- Each end of a floor-standing transformer case needs a wall that carries the weight to the ground. Two per case, 800 a year.
- Datum: outer face x = 0, positive inward; y from mid-depth; z from the ground. Sizes in mm.
- Floor: underside at z 50, with a 25 high end flange against the wall's inner face. Its lips have inner faces at y ±158.5, with an M5 screw at x 11, z 100.
- Above z 146, panels and cover bear at y ±155.8, with M5 screws at x 11, z 182, 498 and 555. The cover's top rests at z 703.5, with screws at x 11, y ±95.
- Two 20 × 10 stays end at x 22, z 156 and 520, flush with the near panel's seat.
- M12 floor anchors: x 22, y ±130.
- Lifting straps at y ±105 pull up 640 N each, jolts included.
- Reserve entries, 44 across: y ±48, z 190.
- Openings stop a 12.5 probe.

One sheet from cover to ground gives the weight a direct path, so the foot is folded from the wall itself. It is 2 mm DC01, turret-punched with standard tools, given six bends and powder-coated after welding.

The foot turns in by 42 and has holes of 14 for the anchors. The top and side flanges are 22 wide, and holes of 7 in them centre the M5 weld nuts.

Lips and panels bear at different depths, 158.5 and 155.8. So each side flange is split by a 2 mm slit at z 146, and each part is bent on its own line.

The straps pass through slots of 51 × 10, narrow enough to stop the probe. Above each slot 13.5 of sheet remains. Taken as a strip built in at both ends, without help from the top flange, it sees 640 × 51 / 8 over 61 mm³, or 67 MPa. Soft DC01 may yield from about 140.

The reserve entries are knockouts, so the wall stays closed until one is used.

The part in CadQuery (millimetres):

```python
"""End wall. Outer face on x = 0. The lower flanges stand further out, against the pan's lips."""

import cadquery as cq

SIDES = (-1, 1)
CASE_D = 320
CASE_H = 705
SKIN = 1.5  # cover, panels and pan; also their inside bend radius
WALL = 2  # end walls and rails; also their inside bend radius
FLOOR_Z = 50  # underside of the pan
PANEL_Z = 146
PANEL_PLAY = 1.2
PANEL_Y = CASE_D / 2 - 2 * SKIN - PANEL_PLAY  # face of the flanges on which the panels lie
FLANGE_W = 22
FOOT_W, FOOT_L = 42, 302
ANCHOR_D, ANCHOR_IN, ANCHOR_Y = 14, 22, 130
RELIEF = 2  # slit between two flanges
CORNER_GAP = 6  # the upright flanges stop short of pan and cover
SLOT_L, SLOT_W = 51, 10
SLING_Y, SLING_Z = 105, 685  # slots for lifting straps in the end walls
SCREW_IN = 11  # case screws, from the ends
TOP_SCREW_Y, PANEL_SCREW_Z, LIP_SCREW_Z = 95, 555, 100
SCREW_D = 5
EARTH_SCREW_Z = 498
SERVICE_SCREW_Z = 182  # the service panel's lower screws
KNOCKOUT_D, KNOCKOUT_Y, KNOCKOUT_Z = 44, 48, 190  # in the end walls, for 1-1/4 in conduit
KNOCKOUT_STEP = 1  # each slug is sheared this far inward
PILOT_D = {5: 7}


def bent(plane, low, high, low_w, high_w):
    """Section of the sheet, bent to a channel: its back on x = 0 from low to high, a flange at each end."""
    r = 2 * WALL  # outside bend radius
    return (
        plane.moveTo(low_w, low)
        .lineTo(r, low)
        .tangentArcPoint((0, low + r), relative=False)
        .lineTo(0, high - r)
        .tangentArcPoint((r, high), relative=False)
        .lineTo(high_w, high)
        .lineTo(high_w, high - WALL)
        .lineTo(r, high - WALL)
        .tangentArcPoint((WALL, high - r), relative=False)
        .lineTo(WALL, low + r)
        .tangentArcPoint((r, low + WALL), relative=False)
        .lineTo(low_w, low + WALL)
        .close()
    )


top = CASE_H - SKIN
flanges = [(CASE_D / 2 - SKIN, FLOOR_Z + CORNER_GAP, PANEL_Z), (PANEL_Y, PANEL_Z + RELIEF, top - CORNER_GAP)]

wall = bent(cq.Workplane("XZ"), 0, top, FOOT_W, FLANGE_W).extrude(FOOT_L / 2, both=True)
for y, z0, z1 in flanges:
    wall = wall.union(bent(cq.Workplane("XY", origin=(0, 0, z0)), -y, y, FLANGE_W, FLANGE_W).extrude(z1 - z0))

side_screws = (
    cq.Workplane("XZ")
    .pushPoints([(SCREW_IN, z) for z in (LIP_SCREW_Z, SERVICE_SCREW_Z, EARTH_SCREW_Z, PANEL_SCREW_Z)])
    .circle(PILOT_D[SCREW_D] / 2)
    .extrude(CASE_D, both=True)
)
slings = (
    cq.Workplane("YZ")
    .pushPoints([(s * SLING_Y, SLING_Z) for s in SIDES])
    .slot2D(SLOT_L, SLOT_W)
    .extrude(WALL)
)
top_screws = (
    cq.Workplane("XY", origin=(0, 0, top))
    .pushPoints([(SCREW_IN, s * TOP_SCREW_Y) for s in SIDES])
    .circle(PILOT_D[SCREW_D] / 2)
    .extrude(-WALL)
)
anchors = (
    cq.Workplane("XY")
    .pushPoints([(ANCHOR_IN, s * ANCHOR_Y) for s in SIDES])
    .circle(ANCHOR_D / 2)
    .extrude(WALL)
)
wall = wall.cut(side_screws).cut(slings).cut(top_screws).cut(anchors)

knockouts = cq.Workplane("YZ").pushPoints([(s * KNOCKOUT_Y, KNOCKOUT_Z) for s in SIDES]).circle(KNOCKOUT_D / 2)
wall = wall.union(knockouts.extrude(WALL + KNOCKOUT_STEP, combine=False))
recesses = cq.Workplane("YZ").pushPoints([(s * KNOCKOUT_Y, KNOCKOUT_Z) for s in SIDES]).circle(KNOCKOUT_D / 2)
wall = wall.cut(recesses.extrude(KNOCKOUT_STEP))

result = wall
```
